A glider's propeller is turned by magnets through a closed wall, and this part carries the outer magnet ring and drives the hub. From the part's front end, the ring fills the first 18 mm; it is 28.95 mm across and is glued in. The acetal hub enters from the rear with a spigot 29.08 mm across and nearly 10 mm long, up to a 34 mm shoulder that stands 32 mm behind the front end. The coupling slips at 0.4 N m and runs at 600 rpm in sea water from 2 to 30 °C. Sixty a year are needed.

The sleeve is a plain ring that joins a magnet to a hub, and the sea reaches all of it, so I turn it from 316 tube. Outside and bore are cut in one set-up, which keeps the magnet running true.

One bore of 29.0 mm serves both ends. It gives the magnet a thin glue line and grips the hub's spigot by 0.08 mm. The outside is 34 mm, flush with the hub's shoulder, which leaves a 2.5 mm wall.

Acetal shrinks more than steel. From 20 to 2 °C the spigot loses about 0.05 mm of that grip, so I don't trust the press fit with the torque. Two 3 mm pins on opposite sides, 27.5 mm from the front, lock the hub. At 0.4 N m each carries only 14 N. Their holes are reamed to 2.98 mm, so the pins are held by the steel and not by the plastic.

The part in CadQuery (millimetres):

```python
"""Hub sleeve. z runs aft, and the sleeve's front end lies at z = 5."""

import cadquery as cq


def broken(r, z0, z1, c=0.5):
    """An outer profile of one radius with both ends chamfered; a negative c gives a bore's."""
    return [(r - c, z0), (r, z0 + abs(c)), (r, z1 - abs(c)), (r - c, z1)]


CROSS_PIN_D = 3
PIN_HOLE_D = CROSS_PIN_D - 0.02
SLEEVE_END = 37
SLEEVE = broken(17, 5, SLEEVE_END) + broken(14.5, 5, SLEEVE_END, -0.4)[::-1]
HUB_KEY_Z = 32.5

sleeve = cq.Workplane("XZ").polyline(SLEEVE).close().revolve(360, (0, 0), (0, 1))
key_holes = cq.Workplane("XZ", origin=(0, 0, HUB_KEY_Z)).circle(PIN_HOLE_D / 2).extrude(20, both=True)

result = sleeve.cut(key_holes)
```
